In a turbocharger's exhaust bypass, a swinging arm presses a flap onto a flat seat. This is the flap. Heights are from the seat.

- It closes a 20 mm port against exhaust at 4.5 bar and 700 °C.
- The arm is 5 mm thick with an 8.4 mm hole. Shut, its underside lies 3.5 mm above the seat. Its centre is 18 mm from the pivot and it swings 32°.
- The arm presses with up to 352 N.
- The flap must settle flat though arm and seat are never quite parallel, and must never come off the arm.
- A plain M6 washer, 12 mm across and 1.6 mm thick with a 6.4 mm bore, is available to retain it.
- 20,000 a year.

To settle flat, the flap has to be loose on its arm. I make head and stem in one piece, headed from 304 wire and ground on the face.

The head is 26 mm across, so it overlaps the port by 3 mm all round. Gas lifts it with 0.45 × π/4 × 20² = 141 N, which leaves 211 N of the arm's force on the seat. The back is flat only to 14 mm and slopes away beyond, which gives the arm room as the flap rocks.

The 8 mm stem ends in a shoulder 8.9 mm above the seat, 0.4 mm above the arm. The washer sits on that shoulder, and the 6.2 mm tail is riveted over it to a 9 mm head. Riveting therefore can't squeeze out the 0.4 mm play.

304 is weak at 700 °C. It must give way to a heat-resisting grade before release.

CAD program (CadQuery, mm):

```python
"""Valve."""

import cadquery as cq

VALVE_D, VALVE_T, STEM_D, TAIL_D, ARM_T, WASHER_T, RIVET_D, RIVET_H = 26, 3.5, 8, 6.2, 5, 1.6, 9, 2
VALVE_PLAY = 0.4  # lets the valve settle flat on its seat

WASHER_Z = VALVE_T + ARM_T + VALVE_PLAY
RIVET_Z = WASHER_Z + WASHER_T
VALVE_HEAD = [(0, 0), (VALVE_D / 2, 0), (VALVE_D / 2, VALVE_T - 1), (7, VALVE_T)]
VALVE_STEM = [(STEM_D / 2, VALVE_T), (STEM_D / 2, WASHER_Z), (TAIL_D / 2, WASHER_Z)]
corners = [*VALVE_HEAD, *VALVE_STEM, (TAIL_D / 2, RIVET_Z), (RIVET_D / 2, RIVET_Z), (RIVET_D / 2, RIVET_Z + RIVET_H), (0, RIVET_Z + RIVET_H)]

body = (
    cq.Workplane("XZ")
    .polyline(corners)
    .close()
    .revolve(360, (0, 0), (0, 1))
)

# Round the rim of the valve and the top of the rivet
body = body.edges("%CIRCLE").edges(cq.selectors.RadiusNthSelector(-1)).fillet(0.5)
body = body.faces(">Z").edges("%CIRCLE").fillet(1)

result = body
```
